- Job: fling coolant and chips away from the seal of a revolving lathe centre. It turns with the spindle, at up to 2,500 rpm.
- All positions in mm from the spindle's collar face, plus toward the work.
- Spindle: ground nose, 32 h5, with a 0.5 fillet at the collar; the collar face is flat out to 34 across.
- Fixed cover round it: 35 bore from +0.5 to +5.5, then a flat front face at +5.5, about 50 across.
- That cover has two 4 mm spanner holes on a 41 circle, which must be reached with the shield in place.
- For repair, the nose is pressed out of the shield while the cover supports it from behind.
- Tool room: nothing wide beyond +16.
- Wet with coolant; 1,500 needed a year.

A disc throws the coolant off, and a hub behind it reaches into the cover so that the way in has a bend. Both are one piece of C45, turned from bar with hub, bore and rim in one chucking, then drilled and blackened.

The hub is 34 across and 6 long. Seated on the collar, it leaves 0.5 to the cover's bore and puts the disc 0.5 off the cover's face. The disc is 47 across and only 1.5 thick, which saves tool room.

A press fit needs no screws on a turning part. The bore is 31.96 H6, so it is 0.013 to 0.04 tight. At the tightest, the thin hub sees about 0.04/32 x 210,000 = 260 MPa. The bore's mouth opens to 33 to clear the fillet.

Two 4.2 holes pass the spanner's pins. They lie outside the hub, so what enters them still meets the bent gap.

CAD program (FreeCAD, mm):

```python
"""Dust shield. Z = 0 is the back of the disc, +Z toward the work; the spindle's collar face is at Z = -6."""

import FreeCAD as App
import Part
from FreeCAD import Vector

edge = 0.3  # broken edges
ramp = 1
root_r = 0.5
nose_d = 32
nose_r = 0.5
pin_d = 4
pin_circle = 41
pin_count = 2
shield_d = 47
shield_disc = 1.5
shield_bore, hub_d, hub_length = nose_d - 0.04, 34, 6
access_d = pin_d + 0.2  # the spanner's pins reach the cover through the shield
hub_outline = [(hub_d, -hub_length), (hub_d, 0), (shield_d, 0)]
disc_outline = [(shield_d - 2 * edge, shield_disc), (shield_d, shield_disc - edge)]
hub_bore = [(nose_d + 2 * nose_r, -hub_length), (shield_bore, ramp - hub_length), (shield_bore, shield_disc)]


def section(*points):
    """Half a section through the axis."""
    corners = [Vector(d / 2, 0, z) for d, z in points]
    return Part.Face(Part.makePolygon(corners + corners[:1]))


profile = section(*hub_outline, *disc_outline[::-1], *hub_bore[::-1])
shield = profile.revolve(Vector(0, 0, 0), Vector(0, 0, 1), 360)

# fillet where the hub meets the disc
root = [
    e
    for e in shield.Edges
    if isinstance(e.Curve, Part.Circle)
    and abs(e.Curve.Radius - hub_d / 2) < 1e-6
    and abs(e.CenterOfMass.z) < 1e-6
]
shield = shield.makeFillet(root_r, root)

for i in range(pin_count):
    hole = Part.makeCylinder(access_d / 2, shield_disc, Vector(pin_circle / 2, 0, 0))
    hole.rotate(Vector(0, 0, 0), Vector(0, 0, 1), i * 360 / pin_count)
    shield = shield.cut(hole)

result = shield
Part.show(result)
```
